- Purpose: curl the two legs of an aluminium U clip round a gathered casing. This is a wear part and must slide out endways.
- Datum: floor of its notch z = 0, punch axis y = 0, middle of the head x = 0.
- The notch is 22.2 mm wide in y. It is cut in two plates 7.5 mm thick with 3.2 mm between them; neighbours 18.2 mm apart keep the part from sliding out. Behind y = 7.2 both plates close over the notch at z = 18.1 and hold the part down.
- Clip legs arrive from above in the plane x = 0, centred at y = ±5.65. Wire 2.7 mm wide, 3 mm thick along x.
- The casing's neck runs along x through (y 0, z 18) in a throat of 4 mm radius, open above.
- In front, a gate sweeps past on a 64.2 mm radius about (y -35, z -40).
- Force: up to 3,770 N straight down.
- Supply 150 a year; food room, washed daily.

If both legs curled in one plane they would meet end to end. So there are two grooves, side by side and skewed 17°. Each starts under its leg in the clip's plane and ends 3.5 mm to one side. The legs are 3 mm thick, so they pass each other and wrap the neck.

Each groove is 4 mm wide with a round bottom, 8 mm deep, which leaves 10 mm of steel below. The top follows the neck's 4 mm radius. The nose is an arc of 63.7 mm about the gate's pivot, so the gate clears it by 0.5 mm.

The block is 22 mm wide and 18.1 mm long, loose enough to push out. It bears on about 313 mm² of plate: 3,770 / 313 = 12 MPa.

Sliding clips wear the grooves, so I use 420 stainless. A ball mill cuts them while it is soft and held askew. It is then hardened to 54 HRC, ground to length, and its grooves are polished.

The part in build123d (millimetres):

```python
"""Die. Reaches through both plates; with the neighbour at its +x end (the brief's x) off, it pushes out that way.

The program's x is the brief's y, its y is the height, with the notch's floor at y = 100, and its z is the brief's x.
"""

from math import atan2, cos, degrees, hypot, radians, sin, sqrt
from build123d import *

LEAD = 0.5  # chamfer along the edges that lie in the notch's corners
PULL_Z = 70
CAR_T = 30
CAR_Z = PULL_Z - CAR_T / 2
CAR_TOP = CAR_Z + CAR_T
CLAMP_Z = 33
WORK_Z = CAR_TOP + CLAMP_Z  # height of the casing
SIDE_T = 7.5
CHANNEL_T = 3.2
STACK_T = 2 * SIDE_T + CHANNEL_T
NECK_R = 4
DIE_W, DIE_Z, DIE_PLAY = 22, 100, 0.1
DIE_L = STACK_T - DIE_PLAY
CURL_R, CURL_D, CURL_SKEW = 6, 4, 17  # two skewed grooves side by side: each takes one leg from the channel and leads it past the other
CURL_OFFSET = CURL_R * sin(radians(CURL_SKEW))
PIVOT = (-35, 60)
FLOOR_R = hypot(PIVOT[0], WORK_Z - PIVOT[1]) - NECK_R  # the throat's floor is an arc about the pivot
FRONT = (0, -1, 0)


def polar(centre, length, angle):
    return (centre[0] + length * cos(radians(angle)), centre[1] + length * sin(radians(angle)))


NECK_FOOT = polar(PIVOT, FLOOR_R, degrees(atan2(WORK_Z - PIVOT[1], -PIVOT[0])))  # where the floor runs into the round of the neck


def over_pivot(y, radius):
    return (y, PIVOT[1] + sqrt(radius**2 - (y - PIVOT[0]) ** 2))


with BuildPart() as die:
    with BuildSketch() as side:
        with BuildLine():
            w, nose = DIE_W / 2, over_pivot(-DIE_W / 2, FLOOR_R)
            Polyline(nose, (-w, DIE_Z), (w, DIE_Z), (w, WORK_Z), (NECK_R, WORK_Z))
            RadiusArc((NECK_R, WORK_Z), NECK_FOOT, NECK_R)
            RadiusArc(NECK_FOOT, nose, -FLOOR_R)
        make_face()
        chamfer(side.vertices().group_by(Axis.Y)[0] + side.vertices().group_by(Axis.X)[-1].sort_by(Axis.Y)[-1:], LEAD)
    extrude(amount=DIE_L / 2, both=True)
    for k in (-1, 1):
        plane = Plane((0, WORK_Z, k * CURL_OFFSET), x_dir=(cos(radians(CURL_SKEW)), 0, sin(radians(CURL_SKEW))), z_dir=FRONT)
        with BuildSketch(plane) as groove:
            Rectangle(CURL_R, CURL_D, align=(Align.MIN, Align.CENTER))
            with Locations((CURL_R, 0)):
                Circle(CURL_D / 2)
        revolve(groove.sketch, Axis(plane.origin, plane.y_dir), mode=Mode.SUBTRACT)

result = die.part
```
